Please design the upper half of a screened cable plug's housing. From the rear face's centre on the seam, x runs forward, y across, z up:

- Adapter: stop x 42.5. Port takes a snout 18.4 wide, to z 3.1 and x 70.8; it is only 15.5 wide above the socket (z 2) past x 64.3. Key relief above: 15 wide, 3 high, to x 52.
- Card on the seam: 1.0 × 16.4, x 32–69.9, notched 1 deep at x 41.5–59.5. Its memory, at x 49, stands over 1 mm high.
- Lower half: hooks at x 61.6–64.1, y 8.45–9.2, z to 2.1, sloped 45° underneath; this half swings shut under them. Tongues at x 45–56, y 7.3–8.15, z to 0.8. Its body has the same spigots, tongues, fork and locking screw as this half, turned 180° about x.
- Ferrule: 9.2 hexagon, x 5.6–11.6, 89 N rearward.
- Cable: 6.5. Its boot: 9.5 at the rear wall, with a 12 flange at x 1.9–3.9.
- Locking screw: 3.3, y 9.5, z 6. Its waist, 2.3 at x 18–28.6, lets it draw back 7.5; the other half's fork keeps it captive.
- M2 × 10 closing screws, countersunk and thread-forming (DIN 7500): x 4.8 and 27.8, heads y −9.2, threads y 9.2.
- Label: 17.5 × 12.

Quantity: 200,000 yearly, used indoors.

A plain lip would leave the memory under 1 mm of height, so I raise a hollow pad over it, 14.2 mm wide and 2.5 high. It fits the adapter's key relief, and on the wrong side it blocks entry.

Zinc die casting gives this shape with 1 mm walls on the pad, and nickel plating makes the seam conduct.

Past x 64.1 the lip narrows to 15.2 mm to pass above the socket. Beside it, side noses end at x 62.25 with a 1.1 mm bevel that slides under the lower half's hooks, leaving 0.15 mm of play. Because the half swings shut, I relieve the ledges above the card's front by another 0.3 mm, and give the card 0.15 mm of play in its outline. The lower half can then locate it.

Rebates 0.95 mm deep take the nose's seam tongues. The label lies in a recess 18 × 12.5 and 0.2 deep, below the surface that hands rub.

The model, in build123d:

```python
"""Top shell."""

import math
from build123d import *

outer_draft, core_draft, spigot_draft, pilot_draft, lead_draft = 1, 2, 5, 0.5, 10
body_l, body_w, body_t, edge_r = 42.5, 24.5, 18, 0.4
slope_x, taper_x, neck_w, neck_t = 33, 38.5, 19.5, 7
snout_l, snout_w, snout_t = 28.3, 18.4, 6.2
lip_t, lip_lead, corner_l, corner_w = 1, 0.3, 2.2, 1.1
window_l, plate_w, top_lip_w = 6.7, 16.6, 15.2
hook_l = 1.7
hook_reach = 1.1
pad_x, pad_l, pad_w, pad_h, pad_top_l, pad_top_w = 43, 8.3, 14.2, 2.5, 2.3, 9.2
recess_x, recess_l, recess_w, recess_h, recess_r = 17.3, 18, 12.5, 0.2, 1.2
roof, rear_wall, side_wall, trough_wall, slope_wall, inner_r = 1.1, 1.5, 1.7, 0.7, 1.5, 0.6
channel_w, slot_t, ledge_relief, play, close_play = 14.6, 1.1, 0.3, 0.15, 0.05
bite = 0.05  # how far the closed shells press into ferrule and card
root_t, root_run = 2, 18  # the lips thicken inward toward the snout's root
boss_l, boss_y, sleeve_z = 5.6, 6.2, 3.2
spigot_d, spigot_h, tongue_h, tongue_gap = 4, 3, 1, 0.6
snout_tongue_l, snout_tongue_w, snout_tongue_h = 11, 0.85, 0.8
fork_x, fork_t, fork_y, fork_h, fork_leg, fork_gap, fork_lead = 20, 2.6, 7, 5.4, 7.2, 2.6, 0.4
bulkhead_t, rib_x, rib_t, rib_w = 3, 10.8, 1.4, 13.4
clamp_x, pip_d = 35, 0.5
screw_xs = (4.8, 27.8)
screw_y = 9.2
head_sunk = 0.15
sink_d = 4.1
screw_d = 2
screw_pitch = 0.4
screw_hole = 2.4
head_h = 1.2
pilot_d, pilot_l = 1.85, 5.2
thumb_y = 9.5
thumb_z = 6
bore_d = 3.6
card_w, card_t, card_back = 16.4, 1, 0.9
card_x, notch_x, notch_l, notch_h, notch_r = 32, 50.5, 18, 1, 0.5
boot_d = 9.5
flange_x = 1.9
ring_x = 5.6
ring_l = 7
ring_bore = 6.8
ferrule_af = 9.2
ferrule_r = 2.2
tip_x = body_l + snout_l
window_x = tip_x - window_l
nose_x = window_x - hook_l - play
card_tip = tip_x - card_back
roof_z, lip_z = body_t / 2 - roof, snout_t / 2 - lip_t
trough_x, sleeve_x = screw_xs[0] + boss_l / 2, screw_xs[1] - boss_l / 2
room_x = body_l - slope_wall
seat_z = body_t / 2 - head_sunk - head_h + (screw_hole - screw_d) / 2
upright = (Align.CENTER, Align.CENTER, Align.MIN)


def both_sides(*points):
    """A closed outline from the points of its +y side."""
    return [(x, -y) for x, y in points] + [(x, y) for x, y in reversed(points)]


def make_body():
    """The solid outside of half a plug's body, with its countersinks."""
    with BuildPart() as body:
        with BuildSketch():
            Polygon(*both_sides((-1, body_w / 2), (taper_x, body_w / 2), (body_l, neck_w / 2)), align=None)
        extrude(amount=body_t / 2, taper=outer_draft)
        with BuildSketch(Plane.XZ):
            Polygon((0, 0), (body_l, 0), (body_l, neck_t / 2), (slope_x, body_t / 2), (0, body_t / 2), align=None)
        extrude(amount=body_w, both=True, mode=Mode.INTERSECT)
        fillet([e for e in body.edges() if e.center().Z > neck_t / 2 + 0.5 and abs(e.center().Y) > neck_w / 2 and e.center().X > 1], edge_r)
        with Locations(*[(x, -screw_y, seat_z) for x in screw_xs]):
            cone_h = (sink_d - screw_hole) / 2
            Cone(screw_hole / 2, sink_d / 2, cone_h, align=upright, mode=Mode.SUBTRACT)
            with Locations((0, 0, cone_h)):
                Cylinder(sink_d / 2, head_h, align=upright, mode=Mode.SUBTRACT)
    return body.part


def make_lip(width, root_w):
    """The solid snout under a lip: cut corners, and a lead-in along its tip."""
    step = [(window_x, root_w / 2), (window_x, width / 2)] if root_w > width else []
    with BuildPart() as lip:
        with BuildSketch():
            Polygon(*both_sides((taper_x, root_w / 2), *step, (tip_x - corner_l, width / 2), (tip_x, width / 2 - corner_w)), align=None)
        extrude(amount=snout_t / 2, taper=outer_draft)
        chamfer(lip.edges().group_by(Axis.Z)[-1].sort_by(Axis.X)[-1], lip_lead)
    return lip.part


def make_pad(wall=0):
    """The bevelled pad on the top shell's snout; with a wall, the hollow under it."""
    with BuildPart() as pad:
        with BuildSketch(Plane.XY.offset(snout_t / 2 - wall)), Locations((pad_x + pad_l / 2, 0)):
            Rectangle(pad_l - 2 * wall, pad_w - 2 * wall)
        with BuildSketch(Plane.XY.offset(snout_t / 2 + pad_h - wall)), Locations((pad_x + pad_l - 0.2 - (pad_top_l + wall) / 2, 0)):
            Rectangle(pad_top_l - wall, pad_top_w - wall)
        loft(ruled=True)
    return pad.part


def make_top_outside():
    with BuildPart() as top:
        with BuildSketch(), Locations((taper_x, 0)):
            Rectangle(nose_x - taper_x, snout_w, align=(Align.MIN, Align.CENTER))
        extrude(amount=lip_z, taper=outer_draft)
        chamfer(top.edges().group_by(Axis.Z)[-1].sort_by(Axis.X)[-1], hook_reach)
        add([make_body(), make_lip(top_lip_w, plate_w), make_pad()])
        fillet(top.edges().filter_by(Axis.Y).sort_by_distance((pad_x + pad_l, 0, snout_t / 2))[0], lip_lead)
        with BuildSketch(Plane.XY.offset(body_t / 2)), Locations((recess_x, 0)):
            RectangleRounded(recess_l, recess_w, recess_r)
        extrude(amount=-recess_h, mode=Mode.SUBTRACT)
    return top.part


def make_room():
    # The hollow of half a body, with its bulkhead, bosses, ribs, the fork's root and the thumbscrew's sleeve left standing
    half_w = body_w / 2 - side_wall
    with BuildPart() as room:
        with BuildSketch() as plan:
            Polygon(*both_sides((trough_x, half_w), (taper_x - 1, half_w), (room_x, card_w / 2 + 2 * play)), align=None)
            with Locations((trough_x, 0)):
                Rectangle(sleeve_x - trough_x, body_w / 2 - trough_wall, align=Align.MIN)
            for x, length, y in ((screw_xs[1], boss_l, boss_y), (clamp_x, rib_t, channel_w / 2)):
                with Locations((x, 0)), GridLocations(0, body_w / 2 + y, 1, 2):
                    Rectangle(length, body_w / 2 - y, mode=Mode.SUBTRACT)
            with Locations((fork_x, -fork_y)):
                Rectangle(fork_t, body_w, align=(Align.CENTER, Align.MAX), mode=Mode.SUBTRACT)
            fillet(plan.vertices(), inner_r)
            with Locations((rib_x, 0)):
                RectangleRounded(rib_t, rib_w, edge_r, mode=Mode.SUBTRACT)
        extrude(amount=roof_z)
        draft(room.faces().filter_by(Axis.Z, reverse=True), Plane.XY, core_draft)
        split(bisect_by=Plane((slope_x, 0, body_t / 2 - slope_wall), z_dir=(body_t - neck_t, 0, 2 * (body_l - slope_x))), keep=Keep.BOTTOM)
        with BuildSketch(), Locations((rear_wall, 0)):  # the boot's flange lies behind the bulkhead
            RectangleRounded(trough_x - bulkhead_t - rear_wall, 2 * boss_y, 2 * edge_r, align=(Align.MIN, Align.CENTER))
        extrude(amount=roof_z, taper=core_draft)
        fillet([e for e in room.edges() if min(v.Z for v in e.vertices()) > 1], edge_r)
        with BuildSketch(Plane.XY.offset(sleeve_z)), Locations((screw_xs[1], boss_y + inner_r)):
            Rectangle(body_l, body_w, align=Align.MIN)
        extrude(amount=roof_z, taper=-core_draft, mode=Mode.SUBTRACT)
        fillet([e for e in room.edges() if abs(e.center().Z - sleeve_z) < 0.01 and e.center().Y > boss_y + inner_r + 0.01], edge_r)
    return room.part


def make_channel():
    # The hollow of half a snout, with open sides at its tip
    with BuildPart() as channel:
        with BuildSketch():
            Polygon(*both_sides((taper_x, channel_w / 2), (window_x, channel_w / 2), (window_x, body_w / 2), (tip_x + 1, body_w / 2)), align=None)
        extrude(amount=lip_z, taper=core_draft)
        split(bisect_by=Plane((body_l, 0, snout_t / 2 - root_t), z_dir=(lip_t - root_t, 0, root_run)), keep=Keep.BOTTOM)
    return channel.part


def make_bore_pins(beyond=0):
    """The thumbscrew's rear and front bores, which widen outward."""
    grow = math.tan(math.radians(outer_draft))
    pins = []
    for inner, outer, sign in ((trough_x + inner_r, 0, -1), (sleeve_x - inner_r, body_l, 1)):
        r = bore_d / 2 + grow * abs(outer - inner)
        with BuildPart() as pin:
            with BuildSketch(Plane.XY.shift_origin((0, thumb_y, 0)).offset(thumb_z)):
                Polygon((inner, 0), (inner, bore_d / 2), (outer, r), (outer + sign * (beyond + 1), r), (outer + sign * (beyond + 1), 0), align=None)
            revolve(axis=Axis((0, thumb_y, thumb_z), (1, 0, 0)))
        pins.append(pin.part)
    return pins


def card_outline(grow=0):
    with BuildSketch() as card:
        with Locations((card_x - grow, 0)):
            Rectangle(card_tip - card_x + 2 * grow, card_w + 2 * grow, align=(Align.MIN, Align.CENTER))
        with Locations((notch_x, 0)), GridLocations(0, card_w, 1, 2):
            RectangleRounded(notch_l - 2 * grow, 2 * (notch_h - grow), notch_r - grow, mode=Mode.SUBTRACT)
    return card.sketch


def make_shell(outside, card_play):
    # What both halves have inside
    with BuildPart() as shell:
        add(outside)
        add([make_room(), make_channel()], mode=Mode.SUBTRACT)
        # The card's pocket, with a rail in each of its notches, and two pips that clamp it
        with BuildSketch(Plane.XY.offset(slot_t / 2)):
            add(card_outline(card_play))
        extrude(amount=-slot_t / 2, taper=-lead_draft, mode=Mode.SUBTRACT)
        with BuildSketch(Plane.XY.offset(card_t / 2 - bite)), Locations((clamp_x, 0)), GridLocations(0, (card_w + channel_w) / 2, 1, 2):
            Circle(pip_d / 2)
        extrude(amount=(slot_t - card_t) / 2 + bite, taper=-45)
        # The boot's opening, the lip that takes the cable's pull, and the ferrule's seat, whose flat pinches it
        for d, length in ((boot_d, flange_x), (ring_bore, ring_x)):
            with BuildSketch(Plane.YZ):
                Circle(d / 2)
            extrude(amount=length, mode=Mode.SUBTRACT)
        with BuildSketch(Plane.YZ.offset(ring_x)) as seat:
            RegularPolygon(ferrule_af / 2 + close_play, 6, major_radius=False)
            Rectangle(body_w, ferrule_af - 2 * bite, mode=Mode.INTERSECT)
            fillet(seat.vertices(), ferrule_r / 2)
        extrude(amount=ring_l, mode=Mode.SUBTRACT)
        # Two tongues along the seam; the other half's lie in the trough and in a rebate
        lap_y, lap_w = body_w / 2 - trough_wall, side_wall - trough_wall
        tongue_y, front_x = lap_y - play, sleeve_x + boss_l + tongue_gap
        with BuildSketch():
            for x0, x1 in ((trough_x + 1, sleeve_x - 1), (front_x, taper_x - 1)):
                with Locations((x0, -tongue_y)):
                    Rectangle(x1 - x0, lap_w - play, align=Align.MIN)
        extrude(amount=-tongue_h, taper=core_draft)
        with BuildSketch(), Locations(((front_x + taper_x - 1) / 2, lap_y)):
            Rectangle(taper_x - 1 - front_x + 2 * tongue_gap, lap_w + inner_r, align=(Align.CENTER, Align.MAX))
        extrude(amount=tongue_h + play, taper=core_draft, mode=Mode.SUBTRACT)
        # The fork that keeps the other half's thumbscrew captive: a saddle over the waist, and a leg down its inner side
        with BuildSketch(), Locations((fork_x, -tongue_y)):
            RectangleRounded(fork_t, tongue_y - fork_y, inner_r, align=(Align.CENTER, Align.MIN))
        extrude(amount=-fork_leg, taper=core_draft)
        with BuildSketch(Plane.YZ.offset(fork_x)):
            with Locations((-thumb_y, -thumb_z)):
                Circle(fork_gap / 2)
                Rectangle(fork_gap, fork_gap, align=(Align.CENTER, Align.MAX))
            with Locations((-thumb_y, -fork_h)):
                Rectangle(fork_gap, fork_gap, align=Align.MAX)
            with Locations((-thumb_y, -fork_leg)):
                Trapezoid(fork_gap + 2 * fork_lead, 2 * fork_lead, 60, align=(Align.CENTER, Align.MIN))
        extrude(amount=fork_t, both=True, mode=Mode.SUBTRACT)
        add(make_bore_pins(), mode=Mode.SUBTRACT)
        # Cored spigots on one side; sockets and screw holes on the other
        with BuildSketch(), Locations(*[(x, screw_y) for x in screw_xs]):
            Circle(spigot_d / 2)
        extrude(amount=-spigot_h, taper=spigot_draft)
        with BuildSketch(Plane.XY.offset(-spigot_h)), Locations(*[(x, screw_y) for x in screw_xs]):
            Circle(pilot_d / 2)
        extrude(amount=pilot_l, taper=pilot_draft, mode=Mode.SUBTRACT)
        with Locations(*[(x, screw_y, -spigot_h) for x in screw_xs]):
            Cone(screw_d / 2 + close_play, pilot_d / 2 - close_play, screw_pitch, align=upright, mode=Mode.SUBTRACT)
        with BuildSketch(), Locations(*[(x, -screw_y) for x in screw_xs]):
            Circle(spigot_d / 2 + play)
        extrude(amount=spigot_h + play, taper=spigot_draft, mode=Mode.SUBTRACT)
        with Locations(*[(x, -screw_y, spigot_h) for x in screw_xs]):
            Cone(screw_hole / 2 + play, screw_hole / 2, seat_z - spigot_h, align=upright, mode=Mode.SUBTRACT)
    return shell.part


with BuildPart() as top:
    add(make_shell(make_top_outside(), play))
    add(make_pad(lip_t), mode=Mode.SUBTRACT)  # room over the memory
    extrude(make_pad(lip_t).faces().sort_by(Axis.Z)[0], amount=lip_z, taper=-core_draft, mode=Mode.SUBTRACT)
    with BuildSketch(), Locations((notch_x - snout_tongue_l / 2 - play, 0)):  # rebates for the base shell's tongues
        Rectangle(play + snout_tongue_l + tongue_gap, channel_w + 2 * (snout_tongue_w + play), align=(Align.MIN, Align.CENTER))
    extrude(amount=snout_tongue_h + play, taper=core_draft, mode=Mode.SUBTRACT)
    with BuildSketch(), Locations((nose_x - 0.5, 0)):  # the ledges clear the card as the shell swings shut
        Rectangle(window_l, plate_w, align=(Align.MIN, Align.CENTER))
    extrude(amount=slot_t / 2 + ledge_relief, mode=Mode.SUBTRACT)

result = top.part
```
